The last gear of a toy car's drive sits on the wheel's axle and turns it. Besides passing the torque, it must keep axle and wheel from walking sideways, since nothing else does.

Its partner is a nylon pinion with 9 teeth, module 0.5, 20°, shifted out by 0.45 module, at 11.3 mm centre distance. The reduction is 4:1. Taking the case's inner wall on the motor side as zero, the pinion's teeth run from 0.3 to 4.2 mm. From 4.2 to 7.2 mm a larger gear on the pinion's shaft reaches to a radius of 8.35 mm. The two are one piece, which can shift by 0.3 mm either way. The case's other wall is at 8.2 mm, and from 0.3 to 4.2 mm the case leaves a radius of 9.8 mm around the axle.

The steel axle is 2.0 mm across, knurled up to 2.2 mm where this gear sits and again under the wheel, so the gear is pressed on over the axle's motor end. It turns at 625 rpm, and torque reaches 19 mN·m when the motor is at its current limit. There is grease in the case. Plan for 400,000 a year.

Nine teeth and a 4:1 reduction call for 36, and the profile is shifted in by 0.45 module to suit the pinion. The tips then lie at a radius of 9.35 mm, inside the case's 9.8.

Acetal is stiff and slippery, and it isn't the pinion's nylon. At the pitch circle the load is 19/9 = 2.1 N, little for teeth 2.6 mm wide.

The hub does the other two jobs. It is 7.6 mm long between walls 8.2 mm apart, so the wheel can wander only about 0.6 mm. It also gives the knurl a long hold, in a bore of 1.98 mm with a lead-in. The knurl enters at the wheel's end, so the lead-in is there, 2.38 mm across at its mouth: at the motor end it would be of no use, and the knurl would meet a sharp edge 0.22 mm too narrow for it. Beside the larger gear there are 11.3 − 8.35 = 2.95 mm to the axle's middle; the hub's 2.2 mm radius leaves 0.75 mm.

On the motor side the hub stands 0.5 mm proud, so that the hub rubs on the case and the teeth don't. With 0.3 mm, and teeth 3 mm wide, the teeth would have nothing to spare: the case's recess for them begins 0.3 mm from the wall too, and on the other side the 0.6 mm to the larger gear would be just the play of both gears. So the teeth are 2.6 mm wide, from 0.5 to 3.1 mm from the hub's motor end, which keeps 0.2 mm free on each side even when all play is used up. The web is cored by 0.6 mm from both faces, which leaves 1.4 mm and evens out the shrinkage.

The part in CadQuery (millimetres):

```python
"""Output gear. z = 0 is the hub's motor end, 0.3 mm from the case's wall when the play is shared evenly; the wheel lies toward +z."""

import math
import cadquery as cq

MODULE = 0.5
SHIFT = 0.45
OUTPUT_TEETH = 36
PRESS_BORE = 1.98
GEAR_L = 7.6
GEAR_W = 2.6
GEAR_HUB_D = 4.4


def teeth(count, z):
    """A 20 degree involute gear's outline at height z, with a tooth toward +y. Pinions are shifted out, and wheels in."""
    way, angle = 1 if count < 17 else -1, math.radians(20)
    pitch = MODULE * count / 2
    base, tip, root = pitch * math.cos(angle), pitch + MODULE * (1 + way * (SHIFT - 0.15)), pitch + MODULE * (way * SHIFT - 1.25)
    involute = lambda a: math.tan(a) - a
    half = lambda r: (math.pi / 2 + 2 * way * SHIFT * math.tan(angle) - 0.04) / count + involute(angle) - involute(math.acos(min(base / r, 1)))
    start = max(base, root + 0.15)
    radii = [root, start, start + 0.4 * (tip - start), tip]
    polar = lambda r, a: (-r * math.sin(a), r * math.cos(a))
    outline = cq.Workplane("XY", origin=(0, 0, z))
    for k in range(count):
        middle = 2 * math.pi * k / count
        up, down = ([polar(r, middle + s * half(max(r, start))) for r in radii] for s in (-1, 1))
        outline = outline.lineTo(*up[0]) if k else outline.moveTo(*up[0])
        outline = (
            outline.lineTo(*up[1])
            .threePointArc(up[2], up[3])
            .lineTo(*down[3])
            .threePointArc(down[2], down[1])
            .lineTo(*down[0])
        )
    return outline.close()


def hub(d, bottom, top, length, draft=0.6):
    """A hub along z, d across at the wheel's faces, that narrows to both ends."""
    slope = math.tan(math.radians(draft))
    return (
        cq.Workplane("XZ")
        .polyline([
            (0, 0),
            (d / 2 - bottom * slope, 0),
            (d / 2, bottom),
            (d / 2, top),
            (d / 2 - (length - top) * slope, length),
            (0, length),
        ])
        .close()
        .revolve(360, (0, 0), (0, 1))
    )


def bore(d, length):
    """A through bore along z with a lead-in at the wheel's end, where the knurl enters."""
    lead = 0.2 / math.tan(math.radians(35))
    return (
        cq.Workplane("XZ")
        .polyline([(0, 0), (d / 2, 0), (d / 2, length - lead), (d / 2 + 0.2, length), (0, length)])
        .close()
        .revolve(360, (0, 0), (0, 1))
    )


def dish(wheel, z, width, count):
    """Cores a wheel out on both faces, between its hub and its rim."""
    for face, deep in ((z, 0.6), (z + width, -0.6)):
        web = cq.Workplane("XY", origin=(0, 0, face)).circle(MODULE * count / 2 - 2.3).circle(3.1).extrude(deep)
        wheel = wheel.cut(web)
    return wheel


# The hub stands 0.5 mm proud, which keeps the teeth off the case
gear = teeth(OUTPUT_TEETH, 0.5).extrude(GEAR_W)
gear = dish(gear, 0.5, GEAR_W, OUTPUT_TEETH)
gear = gear.union(hub(GEAR_HUB_D, 0.5, 0.5 + GEAR_W, GEAR_L))
gear = gear.cut(bore(PRESS_BORE, GEAR_L))

result = gear
```
